Four equal fingers in a ring grip the pull stud of a BT30 tool holder. 1,200 a year.

- Depths are from the spindle's nose face, with a tool clamped.
- Stud: knob 11 mm, neck 7; the 45 degree face under the knob ends at 66.4.
- Shaft: bore 17.4 mm, with a 21.6 recess from 55.5 to 61.4 and a 45 degree ramp back to 17.4 at 63.5.
- Gripper: an 11.2 mm head ends at 87, followed by a neck 7 across and 6.6 long. It pulls the fingers rearward.
- To release, the gripper moves 4.4 mm forward. The fingers must then let the knob pass.
- A garter spring, 1.5 mm thick, squeezes the tails to rock the tips open.
- Load: springs pull with 3.7 kN, or 925 N per finger.
- Life: 500,000 changes, with some coolant and fine chips.

Each finger is a hook at both ends: the front one pulls the stud, the rear one hangs behind the gripper's head. A 45 degree face inside matches the stud, so the load spreads over an area instead of points: 3,700 N / 31 mm² = 120 MPa.

The outside land at the tip is 17.35 mm across and 4.2 long. Clamped, it lies 1.7 mm inside the 17.4 bore, which keeps the finger shut. Released, it lies wholly in the recess.

Behind the land the back slopes from 14 mm up to 17.35 at the hook. That slope, almost 5 degrees, lets the finger rock open without striking the bore. The thinnest section there carries 925 / 10.7 = 86 MPa in tension, bending aside.

A funnel at the tip leads the next stud in, and a groove round the tail holds the garter spring.

The four are turned as one ring in 42CrMo4, hardened, ground on the lands and wire-cut apart with 2 mm slits, so they match as a set.

The part in FreeCAD (millimetres):

```python
"""Gripper finger. A quarter of a slit ring.

Z runs rearward from the tip, which lies 61 mm behind the spindle's nose face with a tool clamped.
"""

import FreeCAD as App
import Part
from FreeCAD import Vector
import math

THROAT_D = 17.4
STUD_KNOB = 66.4
KNOB_D = 11.3
HOOK_D = 8.2
FINGER_DEPTH = 61
FINGER_GRIP = 26
FINGER_L = 32
FINGER_SLIT = 2

GRIPPER_D = THROAT_D - 0.05
CHAMFER = 0.3
Z_KNOB = STUD_KNOB - FINGER_DEPTH + 0.15
GARTER_GROOVE_D, GARTER_GROOVE_Z, GARTER_GROOVE_W = 13.8, FINGER_GRIP + 2, 2.5

# corners (diameter, z) from front to rear
outside = [
    (GRIPPER_D - 2 * CHAMFER, 0),
    (GRIPPER_D, CHAMFER),
    (GRIPPER_D, 4.2),
    (14, 5.9),
    (GRIPPER_D, FINGER_GRIP),
    (GRIPPER_D, GARTER_GROOVE_Z),
    (GARTER_GROOVE_D, GARTER_GROOVE_Z),
    (GARTER_GROOVE_D, GARTER_GROOVE_Z + GARTER_GROOVE_W),
    (GRIPPER_D, GARTER_GROOVE_Z + GARTER_GROOVE_W),
    (GRIPPER_D, FINGER_L - CHAMFER),
    (GRIPPER_D - 2 * CHAMFER, FINGER_L),
]
inside = [
    (HOOK_D + 5, 0),
    (HOOK_D, 2.5),
    (HOOK_D, Z_KNOB - (KNOB_D - HOOK_D) / 2),
    (KNOB_D, Z_KNOB),
    (KNOB_D, FINGER_GRIP),
    (HOOK_D, FINGER_GRIP),
    (HOOK_D, FINGER_L),
]
FINGER_WEDGE = [(FINGER_SLIT / math.sqrt(2) + reach, side * reach) for reach, side in ((0, 0), (12, -1), (12, 1))]

# half a ring, from -y over +x to +y
profile = [Vector(0, -d / 2, z) for d, z in outside + inside[::-1]]
ring = Part.Face(Part.makePolygon(profile + profile[:1])).revolve(Vector(0, 0, 0), Vector(0, 0, 1), 180)

corners = [Vector(x, y, 0) for x, y in FINGER_WEDGE]
wedge = Part.Face(Part.makePolygon(corners + corners[:1])).extrude(Vector(0, 0, FINGER_L))

finger = ring.common(wedge).removeSplitter()

result = finger
Part.show(result)
```
